A small switch housing has a hinged cover, and this gasket seals the joint between them.
- Cover: a groove 2.1 mm wide and 1.9 mm deep. Its centreline is a rectangle of 54.3 x 21.2 mm with 2.3 mm corners.
- Housing: a flat land round an opening of 53.1 x 20 mm, concentric with the groove. Cover and housing meet face to face.
- The cover is held only at its ends, by an M3 screw and a hinge, and must not bow.
- It must stay in the cover when this is opened.
- Keep out water at 0.1 bar, from -25 to +80 °C.
- 30,000 a year.

A cover held only at its two ends cannot press hard on a solid rubber cord, so I choose closed-cell nitrile sponge with an adhesive back. The band is 2 mm wide, to drop into the 2.1 mm groove, and 3 mm high. Closing the cover squeezes it to the groove's depth: (3 - 1.9) / 3 = 37 %.

The groove's centreline lies 0.6 mm outside the edge of the opening, so 1.6 mm of the band's width rests on the land. Over a loop of about 147 mm that is some 235 mm². At a sponge pressure of around 0.1 MPa the cover carries about 24 N, while the water brings only 0.01 MPa.

It is cut from sheet as one closed loop, without a joint to leak. A laser does it, since the band is too narrow for a steel-rule die.

The part in build123d (millimetres):

```python
"""Gasket. Sponge, soft enough not to bow the cover between its screw and hinge"""

from build123d import *

ROOM_X0, ROOM_X1, ROOM_W, ROOM_R = 20.1, 73.2, 20, 1.7
GASKET_W = 2
GASKET_H = 3
GASKET_OUT = 0.6


def span(x0, x1, width, radius=0, y=0, mode=Mode.ADD):
    """Sketches a rectangle from x0 to x1, centred on y."""
    with BuildSketch(mode=Mode.PRIVATE) as shape:
        with Locations(((x0 + x1) / 2, y)):
            RectangleRounded(x1 - x0, width, radius) if radius else Rectangle(x1 - x0, width)
    return add(shape.sketch, mode=mode)


def rim_loop(width):
    """A band of this width round the mouth of the contact room."""
    with BuildSketch() as loop:
        for out, mode in ((GASKET_OUT + width / 2, Mode.ADD), (GASKET_OUT - width / 2, Mode.SUBTRACT)):
            span(ROOM_X0 - out, ROOM_X1 + out, ROOM_W + 2 * out, ROOM_R + out, mode=mode)
    return loop.sketch


with BuildPart() as gasket:
    extrude(rim_loop(GASKET_W), GASKET_H)

result = gasket.part
```
